The belt housing of a robot's forearm needs a top in two pieces: a lid that comes off for belt work, and this one, which stays round the turning wrist. Only the second is yours. We build 50 a year.

Datum is the wrist axis, at the housing's upper rim. The rim is 3 mm wide and follows a 40 mm outer radius round the wrist. It then tapers toward a 36 mm radius centred at x = 160. The lid begins at x = 66.15. Two posts at (45, ±16), level with the rim, have M3 threads 8 mm deep.

A 38 mm hub turns in the middle, up to 50° from square, and must never be touched. The hand it carries sweeps 5 mm above the rim, so nothing may stand higher than 4 mm. There is no load. Belt dust should find as small a gap as possible.

This is a flat cover with a turning hub through it, so the gaps decide it. I cut it by laser from 3 mm 6061-T6 plate, then countersink and anodise it.

The bore is 39.5 mm, 0.75 mm clear of the hub all round. That is narrow enough to hinder dust and wide enough never to rub. A lip seal would close it fully but would add friction and wear particles of its own.

The outline follows the housing, so the plate rests on the whole rim round the wrist. It ends at x = 65.85, 0.3 mm short of the lid, which can then lift away without disturbing this piece.

At 3 mm thick it stays 2 mm below the hand. That also suits the M3 countersunk heads, which sink 1.9 mm and lie flush. Both screws stand on the lid's side of the hub. The far end is held only by the plate's own stiffness, which is enough for a cover without load.

CAD program (build123d, mm):

```python
"""Wrist collar."""

import math
from build123d import *

LINK = 160
BIG_R = 40
SMALL_R = 36
LID_T = 3
SLEEVE_D = 38
LID_POSTS = [(x, y) for x in (45, 88) for y in (-16, 16)]
LID_BOSS_X = 148
WRIST_SEAM = 66
SEAM_GAP = 0.3
CLEARANCE = {3: 3.4, 4: 4.5, 5: 5.5, 6: 6.6, 8: 9}
UP = (0, 0, 1)
DOWN = (0, 0, -1)


def level(spots, z):
    return [(x, y, z) for x, y in spots]


def aim(point, way):
    """The place of a screw or drill that goes in at point along way."""
    return Plane(point, z_dir=-Vector(way)).location


def profile(points, edge=0.5):
    """Half the section (radius, z) of a round piece, anticlockwise, with its square outer corners chamfered."""
    corners = []
    for a, b, c in zip(points[-1:] + points[:-1], points, points[1:] + points[:1]):
        before, after = Vector(b) - Vector(a), Vector(c) - Vector(b)
        size = min(edge, before.length / 2.5, after.length / 2.5)
        if size and b[0] > 0 and before.normalized().cross(after.normalized()).Z > 0.99:
            corners += [Vector(b) - before.normalized() * size, Vector(b) + after.normalized() * size]
        else:
            corners.append(Vector(b))
    return Face(Wire.make_polygon([(p.X, 0, p.Y) for p in corners]))


def hole(points, way, d, depth, sink=0, thread=0, pitch=0, blind=False, reamed=False):
    """Holes from points along way. sink: a 90 degree countersink of that diameter. A blind thread or reamed hole has its pilot beyond it."""
    mouth = [(sink / 2, 0), (d / 2, (d - sink) / 2)] if sink else [(d / 2, 0)]
    core, beyond = ((d - pitch) / 2, 2.5 * pitch) if thread else (d / 2 - 0.1, 0.6)
    end = [(core, -depth), (core, -depth - beyond), (0, -depth - beyond - 0.6 * core)] if blind and (thread or reamed) else [(0, -depth - 0.3 * d * blind)]
    cutter = Solid.revolve(profile([(0, 0), *mouth, (d / 2, -depth), *end], 0), 360, Axis.Z)
    with Locations(*[aim(p, way) for p in points]):
        add(cutter, mode=Mode.SUBTRACT)


def clear(m, points, way, depth, sunk=False):
    hole(points, way, CLEARANCE[m], depth, sink=2.24 * m * sunk)


def block(x, y, z, mode=Mode.ADD):
    """A box between the limits x, y and z."""
    with Locations((min(x), min(y), min(z))):
        Box(*(abs(b - a) for a, b in (x, y, z)), align=Align.MIN, mode=mode)


def lid_bosses():
    return [(LID_BOSS_X, s * (BIG_R + (SMALL_R - BIG_R) * LID_BOSS_X / LINK - 4.5)) for s in (-1, 1)]


def lid_screws():
    return LID_POSTS + lid_bosses()


def stadium(r1, r2, span, z=0):
    """The outline round two circles."""
    lean = math.asin((r1 - r2) / span)
    a, b = (r1 * math.sin(lean), r1 * math.cos(lean), z), (span + r2 * math.sin(lean), r2 * math.cos(lean), z)
    under = lambda p: (p[0], -p[1], z)
    return Face(Wire([Edge.make_line(under(a), under(b)), Edge.make_three_point_arc(under(b), (span + r2, 0, z), b), Edge.make_line(b, a), Edge.make_three_point_arc(a, (-r1, 0, z), under(a))]))


seam = WRIST_SEAM
side = -1
sleeve_x = 0

with BuildPart() as top:
    extrude(stadium(BIG_R, SMALL_R, LINK), amount=LID_T, dir=UP)
    block((seam + side * SEAM_GAP / 2, seam - side * 2 * LINK), (-LINK, LINK), (0, LID_T), Mode.SUBTRACT)
    if sleeve_x is not None:
        hole([(sleeve_x, 0, LID_T)], DOWN, SLEEVE_D + 1.5, LID_T)
    clear(3, level([(x, y) for x, y in lid_screws() if side * (x - seam) > 0], LID_T), DOWN, LID_T, sunk=True)

result = top.part
```
